This screwed cap seals a glass liner inside a gas chromatograph's inlet and parts two gas flows. Measure upwards from the seal's seat. A graphite ring, 8 x 11 x 5 mm, is to be squeezed to 4 mm. The inlet's bore is 11 mm up to 4.5 mm and 12 mm above, and has an M12 x 1 thread from 7.5 to 28.5 mm. Carrier gas enters at 6 mm through a 1.6 mm port and must reach the liner's open top, 8 mm in diameter, at 24.5 mm. Purge gas must pass from there to a port at 15 mm, by way of a septum support whose underside is at 28.5 mm. A 0.5 mm needle comes down the axis. It runs at up to 400 °C with helium at 3 bar, and users remove it to change the liner. 800 a year are needed.

The cap is a thin bell over the liner, turned from 303 bar. That steel threads cleanly and suits the heat. But the inlet is of 303 too, and bare threads of the same stainless steel can gall when dry and hot, so that users can't free the cap. So the cap's thread is silver-plated, 5 µm thick. It is cut to 6g first, which leaves 26 µm of room for the 20 µm that the silver adds to the pitch diameter.

Its nose presses the graphite down to 4 mm. Just above, a 1.6 mm cross hole lets the carrier in. The wall there is 10.6 mm in a 12 mm bore, so gas runs round it and the hole needn't line up with the port. Inside, an 8.5 mm bore leaves a ring of 6.5 mm² round the glass, three times the port's area, and the roof stands 1 mm above the liner.

The thread runs from 8 to 14 mm, between the two ports, and so separates them. Purge leaves by a 1.5 mm hole in the roof, which also passes the needle. It spreads through a 0.5 mm gap under the septum support and falls outside the cap.

A wrench can't reach round the cap in its 12 mm bore, so two 1.6 mm holes, 7 mm apart, take a pin wrench.

The part in FreeCAD (millimetres):

```python
"""Liner cap. Carrier gas rises inside it; the purge leaves by its top, sweeps the septum and falls outside it.

The seal's seat lies at z = 8.5, so heights here are 8.5 more than those measured from the seat.
"""

import FreeCAD as App
import Part
from FreeCAD import Vector

GLASS_D = 8
SEAL_Z, SEAL_HIGH, SEAL_SQUEEZE = 8.5, 5, 1  # the liner's seal: its seat, its free height and how far the cap squeezes it
INLET_PORTS = (6.2, 14.5, 23.5)  # split, below the seal; carrier, above it; purge, above the liner cap's thread
LINER_THREAD, WRENCH_PINS = (16.5, 22.5), 7  # the thread: M12 x 1, cut to 6g, then silver-plated 0.005 thick against galling
TUBE_D = 1.6


def both(half):
    return (-half, half)


def turned(points):
    """A round piece from its half section (diameter, z)."""
    corners = [Vector(d / 2, 0, z) for d, z in points]
    face = Part.Face(Part.makePolygon(corners + corners[:1]))
    return face.revolve(Vector(0, 0, 0), Vector(0, 0, 1), 360)


nose, (low, high) = SEAL_Z + SEAL_HIGH - SEAL_SQUEEZE, LINER_THREAD
cap = turned([(GLASS_D + 0.5, nose), (10.6, nose), (10.6, low), (12, low + 0.7), (12, high), (10.6, high), (10.6, 36.5), (1.5, 36.5), (1.5, 34), (GLASS_D + 0.5, 34)])
cap = cap.cut(Part.makeCylinder(TUBE_D / 2, 12, Vector(0, -6, INLET_PORTS[1]), Vector(0, 1, 0)))
for x in both(WRENCH_PINS / 2):  # for the pin wrench
    cap = cap.cut(Part.makeCylinder(1.6 / 2, 1.6, Vector(x, 0, 36.5 - 1.6)))

result = cap
Part.show(result)
```
